Function: the nut turns a hand-driven screw's motion into the slide of a clamping jaw. Heights are from the clamping table's face.

The screw is M33 × 2, left hand, its axis at 27 mm. The nut runs in a pocket 84 mm long and 45 wide, with 9 mm corner radii, open to the table's face below. It must travel 24 mm each way, and the pocket's ends stop it. Above it slides the jaw, its sole at 50 mm, with a round blind hole, 28 mm across and 13 deep, that faces down. Through this hole the nut drives the jaw.

When work is clamped upright, the jaw pushes back along the screw with 49 kN, about 29 mm above the screw's axis. The nut is moved under load at every clamping, with grease but among welding dust. Yearly need: 240.

The load sits 29 mm above the screw, so it cocks the nut with 49 × 0.029 = 1.4 kN m. The thread answers with a couple: over two thirds of a 36 mm length that is about 59 kN near each end. The pocket leaves little metal to bear it. At 44 mm wide the walls beside the M33 thread are only 5.5 mm thick at mid-length, and those above and below about the same. Over the last 9 mm at each end the rounded corners, which the pocket demands, thin the side walls further: the thread breaks out through them 0.7 mm short of the end face, just where the couple bears hardest.

So the nut is quenched and tempered 42CrMo4, milled from bar. A proof load should confirm the thin walls. Phosphating holds grease and guards the thread against galling on a steel screw.

The length is set by the pocket: 84 − 2 × 24 = 36 mm. The nut reaches from 5 to 49.5 mm, clear of table and jaw. A 27.9 mm spigot, 12 mm high, stands in the jaw's hole; its top edge is chamfered for entry.

CAD program (build123d, mm):

```python
"""Jaw nut."""

from build123d import *

GUIDE_Z = 50
GUIDE_PLAY = 0.1
JAW_SCREW_Z = 27
JAW_THREAD_D = 33
NUT_L, NUT_W, NUT_R, NUT_FLOOR, SPIGOT_D, SPIGOT_H = 36, 44, 9, 5, 28, 12
UP = (Align.CENTER, Align.CENTER, Align.MIN)
CUT = Mode.SUBTRACT
NUT_TOP = GUIDE_Z - 0.5

with BuildPart() as nut:
    with BuildSketch(Plane.XY.offset(NUT_FLOOR)):
        RectangleRounded(NUT_L, NUT_W, NUT_R)
    extrude(amount=NUT_TOP - NUT_FLOOR)
    with Locations((0, 0, NUT_TOP)):
        Cylinder((SPIGOT_D - GUIDE_PLAY) / 2, SPIGOT_H, align=UP)
    chamfer(nut.edges().sort_by(Axis.Z)[-1], 1)
    with Locations((0, 0, JAW_SCREW_Z)):
        Cylinder(JAW_THREAD_D / 2, NUT_L, rotation=(0, 90, 0), mode=CUT)

result = nut.part
```
